The travel gear motor of a pipe lining machine slides along between two side plates to tension its chain. This part carries it.

- The side plates are 278 mm apart.
- The reducer's foot takes four M8 bolts from below, 85 mm apart across the machine and 100 along it. Its threads are 16 mm deep, and its shaft lies 72 mm above the foot.
- Along each side plate a steel block, 140 long and 15 thick, will be welded on top. These blocks take the clamping bolts.
- A sheet pan lies 17 mm below the foot's plane near the sides, and 29 mm below it within 75 mm of the machine's middle.
- The chain pulls along the machine with up to 4 kN, in its upper or its lower run, 53 mm above or below the shaft. It runs 84 mm to one side of the machine's middle. It must stay in line under load.
- Gear motor 15 kg. Damp, splashed; six a year.

Chain pull tries to tip the reducer, most of all in the upper run, and the base resists by twisting between foot and side blocks. At 4 kN and 72 + 53 + 6 = 131 mm above the plate's middle, the moment is 524 N m, roughly half to each side. In a plate 140 wide and 12 thick that is 262,000 / 6,720 = 39 MPa.

Strength would allow less, but stiffness grows with the cube of thickness. A 12 mm plate twists less than a third as much as an 8 mm one, which keeps the chain from slackening under load. It also leaves 5 mm above the pan near the sides, and 17 mm in the middle, where the bolts' heads stand 5.3 mm down.

The pull is off the middle, so it also tries to turn the reducer out of line, with 4 kN × 84 mm = 336 N m. The plate takes that in its own plane, where it is 140 mm deep: at most 336,000 / 39,200 = 9 MPa. So the sprockets stay in line.

The plate is 277.5 mm wide, so the side plates guide it with 0.25 mm at each edge as it slides. It is 140 mm long, like the blocks, which then weld on along their full length.

Flat S235, laser-cut with four 9 mm holes, is all it needs, with paint against the damp once the blocks are on. M8 × 25 bolts reach 13 mm into the foot.

The part in CadQuery (millimetres):

```python
"""Travel base. Slides along the side plates with the travel gear motor, to tension the chain.

x across the machine, y along it, z up from the plate's underside; the reducer's foot stands on z = 12.
"""

import cadquery as cq

CLEAR = {4: 4.5, 5: 5.5, 6: 6.6, 8: 9, 10: 11, 12: 13.5, 14: 15.5}
HALF = 145  # half the width over the side plates' outer faces
PLATE = 6
INNER = HALF - PLATE
BASE_L = 140
BASE_T = 12
FOOT_BOLTS = (85, 100)

BASE_HALF = INNER - 0.25

base = (
    cq.Workplane("XY")
    .box(2 * BASE_HALF, BASE_L, BASE_T, centered=(True, True, False))
    .faces(">Z")
    .workplane(origin=(0, 0, BASE_T))
    .rarray(*FOOT_BOLTS, 2, 2)
    .hole(CLEAR[8])
)

result = base
```
